What holds a 332 mm ring coil down on its cast base? That is this part, one per transformer deck, 480 a year.

Measure from the shaft's axis and the top of the base's hub. The hub is earthed and has three M6 threads on a 42 mm circle, one of them straight behind the axis. A 26 mm bush lies flush in it round the 20 mm shaft, and must not climb out. The coil's inner turns lie 2.2 mm above the hub's top. On them rests a silicone ring, radii 95 to 107 mm and 8 mm thick, to be squeezed by 1.2 mm. Three tongues reach in from the ring to radius 76.25 mm, and centre it on this part. The coil's bore is 154 mm, its upper edge rounded to 18 mm.

The part also carries two 10 mm brass bushes, 42 mm to either side and 43 mm in front. They are live at up to 280 V. A current collector is screwed to their ends, 16.2 mm above the hub, and presses on them with up to 8 N each. Its foot, 98 by 18 mm, lies across both, and a 14 mm strap runs forward from the foot's middle.

Live brush boxes sweep outside radius 119 mm. There is no fan, so warm air must rise through the coil's bore.

It joins live bushes to an earthed hub, so it must be an insulator, and a stiff one, since it reaches far beyond the hub. I cut it from 20 mm GPO-3 glass-polyester sheet on a router, and face it to 16 ± 0.1 mm. No mould is needed at 480 a year.

A boss 152 mm in diameter and 9 mm high seats on the hub, and the silicone's tongues centre on it with 0.25 mm of play. The rim above it is 216 mm across and 7 mm thick. Between the rim and the turns remain 9 − 2.2 = 6.8 mm, so the 8 mm silicone is squeezed by 1.2 mm. The boss sets this, not the tightening of the screws. The rim ends 11 mm inside the brush boxes.

The centre hole is 23 mm: clear of the shaft, but smaller than the 26 mm bush, which it keeps in.

Six holes of 32 mm let the air through, about 48 cm² in all. They leave out the two directions where the brass bushes sit. The collector's foot and strap lie over two thirds of the front hole, so at most 43 cm² is open. At 16 mm the top stays 0.2 mm below the bushes' ends, so the collector bears on metal. Sheet bought at 16 mm strays by more than that, hence the facing.

CAD program (build123d, mm):

```python
"""Coil clamp. Its boss seats on the hub, and its rim presses the coil on the base through the silicone ring."""

import math
from build123d import *

CLEAR = {3: 3.4, 4: 4.5, 5: 5.5, 6: 6.6, 8: 9, 10: 11, 12: 13}
BASE_BORE = 23
CLAMP_D, CLAMP_T, CLAMP_BOSS, CLAMP_PCD = 216, 16, (152, 9), 42  # rim and boss stand 6.7 clear of the turns
CLAMP_VENT, CLAMP_VENT_R, CLAMP_VENT_ANGLES = 32, 56, (0, 45, 90, 135, 180, 270)
STRAP_BUSH_D = 10
CONTACT_X = 42
WIPER_ROOT_Y = -43
ON = (Align.CENTER, Align.CENTER, Align.MIN)


def pair(pitch):
    return [-pitch / 2, pitch / 2]


def polar(r, angle):
    return (r * math.cos(math.radians(angle)), r * math.sin(math.radians(angle)))


def circle_of(d, count, start=0):
    return [polar(d / 2, start + k * 360 / count) for k in range(count)]


CLAMP_SCREWS = circle_of(CLAMP_PCD, 3, 90)
STRAP_SCREWS = [(x, WIPER_ROOT_Y) for x in pair(2 * CONTACT_X)]

with BuildPart() as clamp:
    Cylinder(CLAMP_BOSS[0] / 2, CLAMP_BOSS[1], align=ON)
    with Locations((0, 0, CLAMP_BOSS[1])):
        Cylinder(CLAMP_D / 2, CLAMP_T - CLAMP_BOSS[1], align=ON)
    Hole(BASE_BORE / 2)
    with Locations(*CLAMP_SCREWS):
        Hole(CLEAR[6] / 2)
    with Locations(*[polar(CLAMP_VENT_R, a) for a in CLAMP_VENT_ANGLES]):
        Hole(CLAMP_VENT / 2)
    with Locations(*STRAP_SCREWS):
        Hole(STRAP_BUSH_D / 2)

result = clamp.part
```
